- Covers the wheels inside a crawler track against knocks and large stones. It isn't meant as a finger guard.
- Datum: the point midway between the two end wheels, whose axles are 1440 mm apart at one height.
- The belt's inner face runs 162 mm from the axle line and round both wheels. The belt flexes sideways a little. The front wheel slides from the place given: up to 30 mm forward to tension the belt, and up to 20 mm back on its spring when a stone jams the belt.
- Four posts with M8 threads, 16 mm deep, stand at ±475 mm along and ±120 mm up. Their faces are 4 mm outboard of the belt's edge. Screws are 16 mm long.
- Nothing may stand more than 20 mm outboard of the belt's edge.
- One person takes it off to clean the rollers.
- Rain, mud and grit; 120 a year.

The cover follows the belt's own shape: a flat plate with round ends of 157 mm radius about both wheel axles, so 1754 × 314 mm overall. That is 5 mm inside the belt's inner face. Standing on the posts, it is also 4 mm outboard of the belt's edge, so the belt can flex past it. The front end needs that side gap: when the front wheel springs back 20 mm, the belt runs up to 15 mm behind the cover there. With the wheel fully forward, the 5 mm gap at that end grows to 35 mm.

I choose 3 mm S235, laser cut and painted. With its openings it weighs about 12 kg, which one person can lift off after undoing four screws. The screws have 13 mm in the posts, and with their heads the cover stands about 12 mm outboard of the belt's edge.

Three chevrons point toward each end, with a cluster of small holes in the middle. The pattern is the same after half a turn, so one part fits both sides of the machine. The laser cuts it in the same pass as the outline.

CAD program (CadQuery, mm):

```python
"""Side plate. Covers the wheels: three chevrons toward each end and a cluster of holes in the middle, point-symmetric."""

import cadquery as cq

IDLER_X = -400
SPROCKET_X = 1040
TRACK_SPAN = SPROCKET_X - IDLER_X
COVER_T = 3
COVER_R = 157
COVER_BOLTS = [(i * 475, k * 120) for i in (-1, 1) for k in (-1, 1)]
CHEVRON, CHEVRON_PITCH = [(282, 2), (190, 64), (145, 62), (228, 4), (155, -62)], 226
METRIC = {3: (0.5, 5.5, 2, 2.4, 3.4), 4: (0.7, 7, 2.8, 3.2, 4.5), 5: (0.8, 8, 3.5, 4.7, 5.5), 6: (1, 10, 4, 5.2, 6.6), 8: (1.25, 13, 5.3, 6.8, 9),
          10: (1.5, 16, 6.4, 8.4, 11), 12: (1.75, 18, 7.5, 10.8, 13.5), 16: (2, 24, 10, 14.8, 17.5), 20: (2.5, 30, 12.5, 18, 22)}
CLEAR = {d: row[4] for d, row in METRIC.items()}


chevron = cq.Sketch().polygon(CHEVRON + CHEVRON[:1]).vertices().fillet(1)
arrow = cq.Workplane("XY").placeSketch(chevron).extrude(COVER_T)

cuts = cq.Workplane("XY").center(18, 19).circle(13).extrude(COVER_T)
for k in range(3):
    cuts = cuts.union(arrow.translate((k * CHEVRON_PITCH, 0, 0)))
for x, y, length, angle in ((-2, 49, 26, 90), (31, 39, 28, 60), (48, 2, 24, 75), (-34, 35, 22, 80), (-19, 18, 40, 55)):
    cuts = cuts.union(cq.Workplane("XY").pushPoints([(x, y)]).slot2D(length, 10, angle).extrude(COVER_T))

plate = (
    cq.Workplane("XY")
    .slot2D(TRACK_SPAN + 2 * COVER_R, 2 * COVER_R)
    .pushPoints(COVER_BOLTS)
    .circle(CLEAR[8] / 2)
    .extrude(COVER_T)
)

result = plate.cut(cuts).cut(cuts.rotate((0, 0, 0), (0, 0, 1), 180))
```
